This is the cold chamber in which a centrifuge's rotor turns. Samples may spill in it, and users wipe it with 70% ethanol.

Datum: rotor axis and the bowl's inner floor. The swung buckets reach 201 mm from the axis. The motor can sway them by up to 6 mm, and 8 mm must still remain. Below, a plastic seat carries and centres the bowl: its spigot is 243.6 mm across, its shoulder 249 mm.  At the top, a rubber gasket grips the rim in a groove that ends 190.8 mm up. A temperature probe's grommet needs a 14 mm hole on radius 160, toward the front.

Copper cooling tube, 8 mm thick, is soldered round the outside, and foam fills the rest out to a guard of 470 mm inside diameter. That guard, not the bowl, stops fragments. We make 600 a year and have little money for tools.

I make the bowl 430 mm across inside. That leaves 14 mm beside the swung buckets, and 8 mm when the motor sways to its limit.

Stainless 304 stands the spills and the ethanol, and polishing makes it easy to wipe. One millimetre is enough, because the guard outside does the containing. It also leaves 19 mm to the guard for tube and foam.

Spinning needs only a simple former, whereas a drawing tool of this size would be hard to pay for with 600 a year. It suits the shape: a straight wall, an open mouth and a bottom corner of 30 mm inside radius, which a cloth reaches.

The wall is 190 mm high and ends in a plain edge, 0.8 mm short of the end of the gasket's groove. The floor has a 244 mm hole, 0.2 mm a side over the seat's spigot, and rests on 2.5 mm of its shoulder.

The part in FreeCAD (millimetres):

```python
"""Bowl."""

import math

import FreeCAD as App
import Part
from FreeCAD import Vector

BOWL_R, BOWL_T, BOWL_Z, RIM_Z, BOWL_CORNER, BOWL_HOLE = 215, 1, 212, 402, 30, 122
PROBE_R = 160


def line(start, end):
    """A straight edge between (r, z) points on the XZ plane."""
    return Part.makeLine(Vector(start[0], 0, start[1]), Vector(end[0], 0, end[1]))


def corner(r, z, radius):
    """The lower outer quarter of a circle about (r, z) on the XZ plane."""
    k = radius * math.sqrt(0.5)
    return Part.Arc(Vector(r, 0, z - radius), Vector(r + k, 0, z - k), Vector(r + radius, 0, z)).toShape()


outside, depth = BOWL_R + BOWL_T, RIM_Z - BOWL_Z
corner_r = BOWL_R - BOWL_CORNER  # both corners share this centre, at z = BOWL_CORNER

profile = Part.Wire([
    line((BOWL_HOLE, 0), (corner_r, 0)),
    corner(corner_r, BOWL_CORNER, BOWL_CORNER),
    line((BOWL_R, BOWL_CORNER), (BOWL_R, depth)),
    line((BOWL_R, depth), (outside, depth)),
    line((outside, depth), (outside, BOWL_CORNER)),
    corner(corner_r, BOWL_CORNER, BOWL_CORNER + BOWL_T),
    line((corner_r, -BOWL_T), (BOWL_HOLE, -BOWL_T)),
    line((BOWL_HOLE, -BOWL_T), (BOWL_HOLE, 0)),
])
bowl = Part.Face(profile).revolve(Vector(0, 0, 0), Vector(0, 0, 1), 360)

# the probe's grommet
grommet = Part.makeCylinder(14 / 2, 3 * BOWL_T, Vector(0, -PROBE_R, -2 * BOWL_T))

result = bowl.cut(grommet)
Part.show(result)
```
